- Joins motor, gear, brake and encoder in a robot joint.
- Datum: its shoulder on the front bearing; plus is toward the brake.
- Wave generator: Ø24 bore with a flat 11.1 from the axis, −32 to −24.5.
- Bearings 25 × 37 × 7, at −7 to 0 and 28.6 to 35.6.
- Rubber lip seals: on Ø25 between −11.5 and −7.5, on Ø22 between −37 and −33.
- Magnet ring: bore 40, from 4 to 26, bonded.
- Brake hub, shim and encoder ring: Ø24 bores, from 41 to 54.5; hub and ring have the same flat.
- A separate Ø17 tube runs through the middle and turns at another speed.
- Torque 1.5 N m at peak, 3,030 rpm, grease at the gear end.
- Make 1,500 a year.

Strength doesn't choose the steel. On a Ø22 ring with a Ø19 bore, 1.5 N m gives only about 1.6 MPa. The seals do: at 3,030 rpm the Ø25 lip rubs at 4 m/s and would groove a soft shaft. So the shaft is turned from 42CrMo4, induction hardened, and ground on its seal tracks and journals.

It is 91 mm long and bored to Ø19, which leaves 1 mm all round the inner tube. Diameters step up from both ends to the magnet seat, so every part slides on from its own end.

The magnet ring sits on two lands, 4 mm long, against a collar. Between them the shaft is cut down to Ø27.8, which saves weight and inertia. Milled flats drive the wave generator at one end, and brake and encoder at the other. They need no keyways, which the 2.5 mm walls there couldn't hold.

The model, in FreeCAD:

```python
"""Large motor shaft. The brief's datum, its shoulder on the front bearing, is at z = -21 here; +z is toward the brake."""

import FreeCAD as App
import Part
from FreeCAD import Vector

LEAD_IN = 0.5
PLAY = 0.02  # off the radius of a spigot
PRESS = 0.02  # on the radius of what is pressed in
BOND = 0.025  # glue line
BEARING_PRESS = 0.004
SPLINE_PROUD = 3.5  # circular spline beyond the housing's face
FLANGE_RELIEF = 1
FRONT_PLATE = 3.5
REAR_FLOOR = 2
SEAL_GAP = 0.5
MAGNET_PROUD = 2
COIL_ROOM = 1
WAVE_HIGH = 1.4
ROTOR_COLLAR, ROTOR_LAND = 1.5, 4  # the magnet ring is bonded on two lands
BRAKE_LENGTH = 12
BRAKE_FLANGE = 2
MOTOR_RING = 3
SHIM = 0.5
LOWER_PILLAR = 25
BOARD_ROOM = 17


class Large:
    """One size of joint module. Its origin is where the stub's axis (+x) crosses the joint's (z); the cap is up."""
    nose = 49.5  # origin to the output face
    top = 60  # origin to the cap's top
    gear_length = 28.5
    spline_wide = 7.5
    stack = 18
    overhang = 5  # end windings
    rotor_r = 20  # bore of the magnet ring
    journal_r = 12.5
    bearing_wide = 7
    seal_wide = 4
    track_r = 11  # of the second seal, on the shaft's nose
    shaft_bore_r = 9.5

    nose_r = journal_r - 0.5
    shoulder_r = journal_r + 1.4
    flat_r = track_r + 0.1  # the shaft's flats; the wave generator passes over the seal's track
    spline_z = -nose - SPLINE_PROUD
    brim_z = spline_z + gear_length
    seat_z = brim_z + FRONT_PLATE
    stack_z = seat_z + COIL_ROOM + overhang
    board_z = top - BOARD_ROOM
    deck_z = board_z - LOWER_PILLAR  # back of the rear plate
    rear_bearing_z = deck_z - REAR_FLOOR - WAVE_HIGH - bearing_wide
    carrier_z = deck_z + BRAKE_LENGTH
    motor_ring_z = carrier_z + SHIM
    nose_seal_z = spline_z - FLANGE_RELIEF - seal_wide


def section(*corners):
    """The half section of a round piece through corners (r, z); a third number chamfers that corner."""
    places = [Vector(corner[0], 0, corner[1]) for corner in corners]
    points = []
    for k, corner in enumerate(corners):
        here = places[k]
        if len(corner) == 2:
            points.append(here)
        else:
            points += [here + (places[n % len(places)] - here).normalize() * corner[2] for n in (k - 1, k + 1)]
    return Part.Face(Part.makePolygon(points + points[:1]))


def ring_section(inner, outer, low, high):
    return section((inner, low), (outer, low), (outer, high), (inner, high))


def shaft_flats(j):
    """From, to and distance from the axis: one flat drives the wave generator, the other the brake's hub and the encoder's ring."""
    return (j.spline_z, j.spline_z + j.spline_wide, j.flat_r), (j.deck_z + BRAKE_FLANGE, j.motor_ring_z + MOTOR_RING, j.flat_r - PLAY)


def rotor_waist(j):
    """From and to, between the magnet ring's two lands."""
    return j.stack_z - MAGNET_PROUD + ROTOR_LAND, j.stack_z + j.stack + MAGNET_PROUD - ROTOR_LAND


def shaft_section(j):
    """In the joint's own heights: seal track, nose, seal and bearing journal, magnet seat with its collar, rear journal, tail."""
    (nose_start, nose_end, _), (tail_start, end, _) = shaft_flats(j)
    track, nose, journal, seat, tail = j.track_r, j.nose_r + PRESS, j.journal_r + BEARING_PRESS, j.rotor_r - BOND, j.nose_r - PLAY
    start, low, high = j.nose_seal_z + SEAL_GAP, j.stack_z - MAGNET_PROUD, j.stack_z + j.stack + MAGNET_PROUD
    return section((j.shaft_bore_r, start), (track, start, 0.4), (track, nose_start), (nose, nose_start, 0.3), (nose, nose_end), (journal, nose_end, 0.25), (journal, j.seat_z),
                   (j.shoulder_r, j.seat_z), (j.shoulder_r, low), (seat, low, LEAD_IN), (seat, high), (j.rotor_r + 2, high), (j.rotor_r + 2, high + ROTOR_COLLAR), (j.shoulder_r, high + ROTOR_COLLAR),
                   (j.shoulder_r, j.rear_bearing_z), (journal, j.rear_bearing_z), (journal, tail_start, 0.3), (tail, tail_start), (tail, end, 0.3), (j.shaft_bore_r, end))


j = Large

part = shaft_section(j).revolve(Vector(0, 0, 0), Vector(0, 0, 1), 360)
part = part.cut(ring_section(j.shoulder_r, j.rotor_r, *rotor_waist(j)).revolve(Vector(0, 0, 0), Vector(0, 0, 1), 360))
for low, high, flat in shaft_flats(j):
    part = part.cut(Part.makeBox(j.nose_r, 2 * j.nose_r, high - low, Vector(flat, -j.nose_r, low)))

result = part.removeSplitter()
Part.show(result)
```
